- Job: one side of a fork that holds a fixed front wheel of a push-around wall machine and carries its wheel lock.
- Datum: the axle. x runs forward, y up; the floor is at y = −100.
- Wheel: 200 mm diameter, 60 mm hub, on an M12 axle bolt. The fork's two sides stand 61 mm apart.
- A 6 mm top plate, x −100 to 75, has its upper face at y = 210. Three 6 mm cross webs hang under it down to y = 124, at x = −100, −42 and 69 (rear faces).
- The chassis tube ends at x = −100, between y = 170 and 210.
- An M8 bolt at (12, 130) crosses the fork and keeps the lock's shoe from moving forward.
- Load: 560 N upward at the axle, if all 227 kg rest on the two front wheels.
- Indoor sites, wet mortar. 1,200 a year.

The part is flat and joins a welded fork, so it is laser-cut from 6 mm S235 and painted after welding. One outline serves all four places, because nothing on it has a hand.

The upper part is a full panel, 175 mm long and 86 mm high. It covers the ends of the top plate and all three webs, so each can be welded to it along its whole height. Below that the plate narrows to an arm, 52 mm wide at the axle and rounded to a 26 mm radius.

The axle hole is 12.5 mm, which leaves almost 20 mm of steel on each side. Bearing pressure is low: 560 N / (12 x 6 mm) = 8 MPa. A 9 mm hole at (12, 130) takes the bolt in front of the shoe. Cutting both holes with the outline keeps them in line from one cheek to the other without a drilling jig.

The model, in OpenSCAD:

```openscad
// Leg cheek. Origin on the axle.

$fn = 96;

DECK_Z = 310;  // top of the frame
LEG_Y = 505;
LEG_LENGTH = 175;
LEG_T = 6;
LEG_WEB = 80;
WHEEL_D = 200;
FRONT_Y = 605;
SHOE_BOLT = [617, 230];
CLEAR_8 = 9;
CLEAR_12 = 12.5;
eps = 0.01;

rear = LEG_Y - FRONT_Y;
front = LEG_Y + LEG_LENGTH - FRONT_Y;
top = DECK_Z - WHEEL_D / 2;
low = top - LEG_T - LEG_WEB;
nose = 26;

module hole(at, d) {
    translate([at[0], at[1], -eps])
        cylinder(d = d, h = LEG_T + 2 * eps);
}

module outline() {
    polygon([
        [nose, 0], [nose + 6, 52], [front - 14, 58], [front, low], [front, top],
        [rear, top], [rear, low], [rear + 16, 96], [-nose - 8, 78], [-nose, 0]
    ]);
    circle(r = nose);
}

module cheek() {
    difference() {
        linear_extrude(height = LEG_T) outline();
        hole([0, 0], CLEAR_12);
        hole([SHOE_BOLT[0] - FRONT_Y, SHOE_BOLT[1] - WHEEL_D / 2], CLEAR_8);
    }
}

cheek();
```
